- Job: push two handles apart after every squeeze of a hand tool.
- Datum: the handles' common pivot axis. A sleeve of 11 mm outside diameter sits on it, between ears 12.4 mm apart.
- Each handle is a channel whose inside is 12 mm wide at 35 mm behind the pivot. Its back lies 16.5 mm outward from the handle's centre line there, with 5 mm inside corners.
- The handles stand 22.2° each side of the middle line when open and 9.8° when shut.
- Torque: at least 0.4 Nm open, so that the tool opens against friction and dirt; at most 1.2 Nm shut, to spare the hand.
- Daily use outdoors, lightly oiled. 30,000 a year.

The space is a ring round a sleeve with a channel on each side, which suits a torsion coil with two straight legs. It is coiled from 2 mm music wire and stress relieved.

The coil has 3.3 turns of 14.5 mm mean diameter. At 2.2 mm pitch it is 9.3 mm long, so it turns freely between the ears. The 38 mm legs reach the backs of the channels about 36 mm behind the pivot, where the side walls keep them in.

Counting the legs as 0.56 of a turn, the rate is 206,000 × 2⁴ / (64 × 14.5 × 3.87) = 918 Nmm/rad, or 16 Nmm per degree. Formed with its legs 34° wider than in the open tool, it gives 0.54 Nm there and 0.94 Nm after 24.8° of closing. The wire then sees about 1,340 MPa, inner-side factor included.

Closing winds the coil down to 12.2 mm inside, still 0.6 mm clear of the sleeve all round.

The model, in FreeCAD:

```python
"""Spring. The tip of each leg bears inside the back of a handle; squeezing winds the coil tighter."""

from math import atan2, cos, degrees, hypot, radians, sin, sqrt

import FreeCAD as App
import Part
from FreeCAD import Vector

JAW_LINK = (17.5, 14.5)  # link pivot on a jaw, from the jaw pivot
HANDLE_LINK = (-8.6, 16.2)  # link pivot on a handle, from the handle pivot
JAW_OPEN = 8.5  # angle of each jaw from the middle line
WIRE, COIL_R, COILS, COIL_PITCH = 2, 7.25, 3, 2.2
LEG = 38
LEG_RISE = 11.2


def polar(r, angle):
    return Vector(r * cos(radians(angle)), r * sin(radians(angle)), 0)


def linkage(jaw_angle):
    """The angle of a handle, for the angle of a jaw."""
    link = polar(hypot(*JAW_LINK), degrees(atan2(*JAW_LINK[::-1])) - jaw_angle)
    behind = sqrt(hypot(*HANDLE_LINK) ** 2 - link.y ** 2)
    return degrees(atan2(link.y, -behind) - atan2(*HANDLE_LINK[::-1]))


HANDLE_OPEN = linkage(JAW_OPEN)
LEG_ANGLE = HANDLE_OPEN + LEG_RISE
WRAP = 360 * COILS + 180 - 2 * LEG_ANGLE


def spring_path():
    height = COIL_PITCH * WRAP / 360
    helix = Part.makeHelix(COIL_PITCH, height, COIL_R)
    helix.translate(Vector(0, 0, -height / 2))
    helix.rotate(Vector(0, 0, 0), Vector(0, 0, 1), 90 + LEG_ANGLE)
    coil = helix.Edges[0]
    start, end = coil.valueAt(coil.FirstParameter), coil.valueAt(coil.LastParameter)
    tip = start + polar(LEG, LEG_ANGLE)
    path = Part.Wire([
        Part.makeLine(tip, start),
        coil,
        Part.makeLine(end, end + polar(LEG, -LEG_ANGLE)),
    ])
    return path, tip


path, tip = spring_path()
profile = Part.Wire(Part.Circle(tip, polar(-1, LEG_ANGLE), WIRE / 2).toShape())
spring = path.makePipeShell([profile], True, True)

result = spring
Part.show(result)
```
